When a tracked robot runs into a kerb, its front idler is driven backwards. A fixed stop on the hull must catch the arm that carries the idler before the arm turns the wrong way.

- The hull wall is a 10 mm steel plate, open to a hole and to welding. Its outer face is the datum.
- The arm is a 15 mm plate that moves parallel to the wall, 41 to 56 mm out.
- The arm's end is round, with a 24 mm radius, and meets the stop edge on.
- Worst blow: 6.0 kN across the stop, at the middle of the plate's thickness.
- The idler turns 63 mm from the wall; nothing may reach it.
- The track overhangs the idler: its inner edge runs 52 mm from the wall. Its upper run passes 33 mm above the stop's axis, and 20 mm above it when the arm is fully lifted. Nothing may reach it either.
- Mud, water and stones.
- 240 a year.

A plain round post suits a round arm end, because it needs no alignment about its own axis. The load acts 48.5 mm from the wall, so the root sees 6,000 × 48.5 = 291 N m. A 25 mm bar has a section modulus of 1,534 mm³ and bears 190 MPa, of the 345 that S355 of this thickness keeps beside a weld. At 20 mm it would bear 370 MPa and yield.

The post is 56 mm long. It covers the full thickness of the arm's plate and stays 7 mm clear of the idler. Its end lies 4 mm under the track's edge, but the track runs 20 mm above the bar, and still 7 mm above it at the arm's full lift.

It is cut from bright bar, whose drawn surface can serve as the contact face. One end is turned to a 16 mm spigot 7 mm long. The spigot sets the post's place in the wall while the shoulder is welded all round. The outer end has a 1 mm chamfer.

CAD program (build123d, mm):

```python
"""Rebound stop."""

from build123d import *

HULL_X = 245
ARM_T = 15
ARM_X = 286
REBOUND_D = 25


def half_section(*points):
    """Half the section of a round piece, from (diameter, z) corners; a third number chamfers that corner."""
    flat, outline = [Vector(p[0] / 2, p[1]) for p in points], []
    for k, p in enumerate(points):
        here, neighbours = flat[k], (flat[k - 1], flat[(k + 1) % len(flat)])
        outline += [here + (q - here).normalized() * p[2] for q in neighbours] if len(p) > 2 else [here]
    return Plane.XZ * Face(Wire.make_polygon(outline))


SPIGOT_D = 16  # it locates the post in the hull's wall

end = ARM_X + ARM_T - HULL_X
with BuildPart() as part:
    revolve(half_section((0, -7), (SPIGOT_D, -7, 0.5), (SPIGOT_D, 0), (REBOUND_D, 0), (REBOUND_D, end, 1), (0, end)), Axis.Z)

result = part.part
```
